A welding robot stands on a pedestal, and this part ties the pedestal's column to the workshop floor. Positions are from its centre.

- Four M20 floor anchors stand on a 400 mm square.
- The column, a steel tube 220 mm outside and 204 mm inside, stands upright on the middle and stays there for good.
- The column's lower end is 20 mm over the floor.
- A machining fixture holds the pedestal by six M6 screws on a 186 mm circle, the first on the x axis, inside the tube.
- In an emergency stop the column brings 2.5 kN m of overturning moment and 1.2 kN m of twist. A crash may bring three times that.
- The free floor is 520 mm square.
- Dry workshop with welding spatter.
- 300 a year.

The column's foot level fixes the thickness at 20 mm, so I check whether that is enough. The worst pull is over a corner, where one anchor takes 2,500/(0.4 x √2) = 4.42 kN. It pulls 173 mm outside the tube, which bends a 430 mm wide section at 4,420 x 173/(430 x 20²/6) = 27 MPa, or 80 MPa in a crash. Plain S235 does this easily, and it welds to the tube without preparation.

The plate is 460 mm square, which leaves 30 mm from each anchor's centre to the edge and stays inside the free floor. The corners have a 15 mm radius. Laser cutting gives the outline, four 22 mm anchor holes with 2 mm of play for drilled concrete, and a 60 mm hole in the middle. Six 6.6 mm holes take the fixture's screws. They reach out to a radius of 96 mm, inside the tube's 102, so they stay clear of its wall.

CAD program (OpenSCAD, mm):

```openscad
// Floor plate.

$fn = 96;

CLEAR_6 = 6.6;
PLATE = 20;
FLOOR_PLATE = 460;
ANCHOR_SQUARE = 400;
FIXTURE_PCD = 186;
CORNER = 15;
BORE = 60;
ANCHOR_HOLE = 22;

module oblong(across, up, r) {
    offset(r) square([across - 2 * r, up - 2 * r], center = true);
}

module circle_of(pcd, count) {
    for (k = [0 : count - 1])
        rotate(k * 360 / count) translate([pcd / 2, 0]) children();
}

module grid(across, up) {
    for (a = across, b = up)
        translate([a, b]) children();
}

linear_extrude(PLATE)
    difference() {
        oblong(FLOOR_PLATE, FLOOR_PLATE, CORNER);
        circle(d = BORE);
        grid([-ANCHOR_SQUARE / 2, ANCHOR_SQUARE / 2], [-ANCHOR_SQUARE / 2, ANCHOR_SQUARE / 2])
            circle(d = ANCHOR_HOLE);
        // for the fixture's screws, inside the column
        circle_of(FIXTURE_PCD, 6) circle(d = CLEAR_6);
    }
```
